1,440 of these a year, so keep it simple. A brake's floating frame rests, when the brake is off, on four supports that stand on a milled seat. Each one sits round a fixed guide sleeve, 9.8 mm in diameter, on which the frame slides up and down.

Between the seat and the support goes a pack of shims, 10 mm inside and 16 mm outside and anywhere from 0 to 4 mm thick, chosen at fitting. With 2 mm of shims the frame's underside must lie 17 mm above the seat, which leaves each brake lining 1.5 mm off the disc. Two screw heads then stand 12.5 mm above the seat, under the frame, and it must never rest on them, whatever the shims. They belong to the upper pad, which hangs from a cylinder on the frame, so they rise and fall with it.

The frame weighs about 3.7 kg with the pad that hangs from it. When the brake closes, it lifts off the supports. Expect brake dust and damp.

The linings' gaps decide the height: 17 mm less 2 mm of shims leaves 15 mm. With a 12 mm spacer even 4 mm of shims would bring the frame only to 16 mm, and the upper lining within 0.5 mm of the disc. The screw heads go up and down with the frame, so they stay 17 − 12.5 = 4.5 mm below it, even with no shims at all.

The load is about 36 N over four pieces, next to nothing, so the section follows from its neighbours. The 10 mm bore is loose on the 9.8 mm sleeve and matches the shims. The outside is 14 mm, inside the shims' 16 mm, so the whole end face is supported, and the 2 mm wall is easy to turn.

With this many a year, the time on the lathe is the cost. The ring is drilled and parted off from free-cutting bar, with 0.5 mm chamfers that keep burrs from tilting it on the shims. Zinc plating is enough against damp.

The model, in FreeCAD:

```python
"""Caliper spacer."""

import FreeCAD as App
import Part
from FreeCAD import Vector

CALIPER_SPACER = 15
SLEEVE_HOLE = 10
SPACER_D = 14


outside = SPACER_D
bore = SLEEVE_HOLE
length = CALIPER_SPACER
edge = 0.5

ring = Part.makeCylinder(outside / 2, length).cut(Part.makeCylinder(bore / 2, length))
rims = [e for e in ring.Edges if isinstance(e.Curve, Part.Circle)]
ring = ring.makeChamfer(edge, rims)

result = ring
Part.show(result)
```
